A quadcopter's circuit boards sit between two plates, and its left flank needs a wall to keep fingers and debris out. Datum: the craft's centre, z = 0 at the foot of the posts; the nose is -y and left is +x.

The wall is held by two 5 mm posts, 18.5 mm tall, at (14.5, ±22), and is slid on from above before the roof goes on. The rear post has a collar round its foot, 7.2 mm across and 3 mm high.

Six motor leads, each 1.4 mm thick, cross the wall's line between 5 and 16 mm either side of y = 0. Their tops reach z = 4.7 at 9 mm and drop to 3.7 at 15 mm. A 2.4 GHz wire aerial lies inside at x = 12.5 and must not be screened.

Blades sweep circles of 37.5 mm radius about (49.5, ±49.5). There is no load beyond handling. Make 400 a year.

Metal would screen the aerial, so the wall is PA12, printed from powder. That also forms the sleeves and the curved wall in one piece without a tool.

Two sleeves of 5.3 mm bore and 7.2 mm outside slide over the posts, so it needs no screws. It ends at z = 18.2, which leaves 0.3 mm under the roof: the roof clamps the posts and not the skirt. The rear sleeve starts at z = 3 and stands on the collar.

The wall is 1.4 mm thick and bows out by 0.7 mm between the posts. Its lower edge is an arch, about 4 to 6 mm high where the leads cross, so they pass under it without being pinched. The sleeves keep 3.4 mm from the blade circles.

Short returns run inward across nose and tail and sweep up at their feet. The top edge has a shallow dip.

The model, in CadQuery:

```python
"""Left skirt. A side wall that curls round two posts and stands on the rear post's collar; z = 0 is the foot of the posts."""

import cadquery as cq

GAP = 20.5
POST_X = 14.5
POST_Y = 22
NUT_H = 2
EAR_Y = 30
SPACER_L = GAP - NUT_H
SKIRT_T, SKIRT_BORE, SKIRT_POST, SKIRT_BULGE, SKIRT_DIP, SKIRT_RETURN = 1.4, 5.3, 7.2, 0.7, 1.2, 10.2
SKIRT_ARCH = [(-20, -1), (-17.5, 4.2), (-12.5, 6.2), (0, 5.4), (12, 4.9), (19, 3)]  # the lower edge: y, and height over the foot of the posts
BRACKET_H = 3

r, out = SKIRT_POST / 2, POST_X + SKIRT_POST / 2
height = SPACER_L - 0.3
posts = [(POST_X, POST_Y), (POST_X, -POST_Y)]

wall = (
    cq.Workplane("XY")
    .moveTo(out, -POST_Y)
    .threePointArc((out + SKIRT_BULGE, 0), (out, POST_Y))
    .lineTo(out - SKIRT_T, POST_Y)
    .threePointArc((out + SKIRT_BULGE - SKIRT_T, 0), (out - SKIRT_T, -POST_Y))
    .close()
    .extrude(height)
)
# returns across nose and tail
returns = (
    cq.Workplane("XY")
    .pushPoints([((POST_X + SKIRT_RETURN) / 2, end * (POST_Y + r - SKIRT_T / 2)) for end in (1, -1)])
    .rect(POST_X - SKIRT_RETURN, SKIRT_T)
    .extrude(height)
)
curls = cq.Workplane("XY").pushPoints(posts).circle(r).extrude(height)
bores = cq.Workplane("XY").pushPoints(posts).circle(SKIRT_BORE / 2).extrude(height)
skirt = wall.union(curls).union(returns).cut(bores)

# an arch for the motor leads, and a shallow dip under the top plate
arch = (
    cq.Workplane("YZ")
    .spline(SKIRT_ARCH)
    .lineTo(EAR_Y, BRACKET_H)
    .lineTo(EAR_Y, -1)
    .close()
    .extrude(2 * out)
)
collar = (
    cq.Workplane("YZ")
    .moveTo(POST_Y - r - 0.3, 0)
    .rect(SKIRT_POST + 1, BRACKET_H, centered=False)
    .extrude(2 * out)
)
dip = (
    cq.Workplane("YZ")
    .center(0, SPACER_L + 2 - SKIRT_DIP)
    .slot2D(2 * (POST_Y - r) - 0.8, 4)
    .extrude(2 * out)
)
skirt = skirt.cut(arch).cut(collar).cut(dip)

# the returns sweep up from the posts' feet
sweep_up = (
    cq.Workplane("XZ")
    .polyline([(SKIRT_RETURN - 1, -1), (POST_X - r + 0.6, -1), (SKIRT_RETURN - 1, 9)])
    .close()
    .extrude(2 * POST_Y, both=True)
)

result = skirt.cut(sweep_up)
```
